- Joins a 3-inch Schedule 40 PVC pipe to the centre body of a gate valve and clamps a rubber port seal. Each valve has two: 100,000 a year.
- Pipe: 88.9 mm outside, solvent-cemented. Socket to ASTM D2466: 89.31 mm entrance, 88.70 mm bottom, each within 0.20 mm, at least 47.62 mm deep; waterway at least 76.4 mm.
- Datum: the clamped face. The body is 111 mm square there, with a recess 93 mm across and 4.4 mm deep.
- Four M6 bolts on a 95 mm square; nut flanges are 14.2 mm across.
- Seal: 84.8 mm bore behind the lip, foot 8.8 mm high, to be squeezed by an eighth. The back of its lip lies 4.6 mm inside the body at the 76.6 mm bore. The lip bends back 0.5 mm and then needs backing.
- Pressure 2.07 bar, 4.14 bar in test.
- Room: 65 mm out from the datum.

Solvent cement calls for PVC, and 100,000 a year for injection moulding. The socket's own taper is the core's draft. I stretch it to 89.41 and 88.60 mm, half the tolerance at each end, and make it 49 mm deep.

The hub is 102 mm across at its end, which leaves a 6.3 mm wall at the mouth. It joins a square plate 6 mm thick through a 2.5 mm blend. The bolts sit in the corners, where the nuts clear that blend by about 6 mm.

On the clamped face, an 85 mm ring stands 4 mm into the body. The seal stretches over it, and its end leaves 0.6 mm behind the lip: the lip can bend its 0.5 mm and is then backed. Round the ring, a groove 3.3 mm deep makes 7.7 mm of height with the recess, which squeezes the 8.8 mm foot by an eighth.

The waterway is 76.6 mm, and the part reaches 56.5 mm from the datum.

The part in CadQuery (millimetres):

```python
"""Socket flange. Z runs outward along the pipe's axis from the valve's middle plane; the clamped face, the datum, lies at z = 10."""

from math import radians, tan
import cadquery as cq

DRAFT = 1
CORE_DRAFT = 0.5
FRAME = 111
FRAME_R = 8
FRAME_T = 20
BOLT_SQUARE = 95
BOLT_HOLE = 6.6
SOCKET_MOUTH, SOCKET_BOTTOM, SOCKET_DEPTH, WATERWAY = 89.31, 88.7, 49, 76.6
SOCKET_EASE = 0.1  # of the standard's 0.20 tolerance, so that the core has its draft
LENGTH = 133
PLATE_T = 6
HUB_D, HUB_BLEND = 102, 2.5
EDGE_R = 0.8
EJECTOR_D, EJECTOR_DEPTH = 5, 0.2
RING_D, RING_END, RING_SLOPE = 85, 6, 1  # the ring that carries the seal and backs its lip
GROOVE_FLOOR = 13.3
RECESS_D = 93


def lean(depth, angle=DRAFT):
    return depth * tan(radians(angle))


def edges_at(body, *heights):
    return body.edges().filter(lambda e: any(abs(e.Center().z - z) < 1e-4 for z in heights))


back, end = FRAME_T / 2, LENGTH / 2
front, stop = back + PLATE_T, end - SOCKET_DEPTH

frame = cq.Sketch().rect(FRAME, FRAME).vertices().fillet(FRAME_R)
flange = (
    cq.Workplane("XY", origin=(0, 0, back))
    .placeSketch(frame)
    .extrude(PLATE_T, taper=DRAFT)
    .faces(">Z")
    .edges()
    .fillet(EDGE_R)
)
hub = (
    cq.Workplane("XY", origin=(0, 0, front))
    .circle(HUB_D / 2 + lean(end - front, CORE_DRAFT))
    .extrude(end - front, taper=CORE_DRAFT)
)
flange = flange.union(hub)
flange = (
    flange.edges("%CIRCLE")
    .filter(lambda e: abs(e.Center().z - front) < 1e-4 and e.radius() > HUB_D / 2)
    .fillet(HUB_BLEND)
)

# ring and groove for the seal
ring = (
    cq.Workplane("XZ")
    .polyline([
        (0, RING_END),
        (WATERWAY / 2 + 0.5, RING_END),
        (RING_D / 2 - lean(back - RING_END), RING_END + RING_SLOPE),
        (RING_D / 2, back),
        (0, back),
    ])
    .close()
    .revolve(360, (0, 0, 0), (0, 1, 0))
)
groove = (
    cq.Workplane("XY", origin=(0, 0, back))
    .circle(RECESS_D / 2)
    .circle(RING_D / 2)
    .extrude(GROOVE_FLOOR - back)
)
flange = flange.union(ring).cut(groove)
flange = edges_at(flange, GROOVE_FLOOR).fillet(0.5)

# socket, pipe stop and waterway
bore = (
    cq.Workplane("XZ")
    .polyline([
        (0, RING_END),
        (WATERWAY / 2 + lean(back - RING_END), RING_END),
        (WATERWAY / 2, back),
        (WATERWAY / 2 + lean(stop - back), stop),
        ((SOCKET_BOTTOM - SOCKET_EASE) / 2, stop),
        ((SOCKET_MOUTH + SOCKET_EASE) / 2, end),
        (0, end),
    ])
    .close()
    .revolve(360, (0, 0, 0), (0, 1, 0))
)
flange = flange.cut(bore)
flange = edges_at(flange, stop, end).fillet(EDGE_R)

ejectors = (
    cq.Workplane("XY", origin=(0, 0, end))
    .polarArray((HUB_D + SOCKET_MOUTH) / 4, 0, 360, 4)
    .circle(EJECTOR_D / 2)
    .extrude(-EJECTOR_DEPTH)
)
bolts = (
    cq.Workplane("XY", origin=(0, 0, back))
    .rarray(BOLT_SQUARE, BOLT_SQUARE, 2, 2)
    .circle(BOLT_HOLE / 2)
    .extrude(PLATE_T, taper=-CORE_DRAFT)
)
result = flange.cut(ejectors).cut(bolts)
```
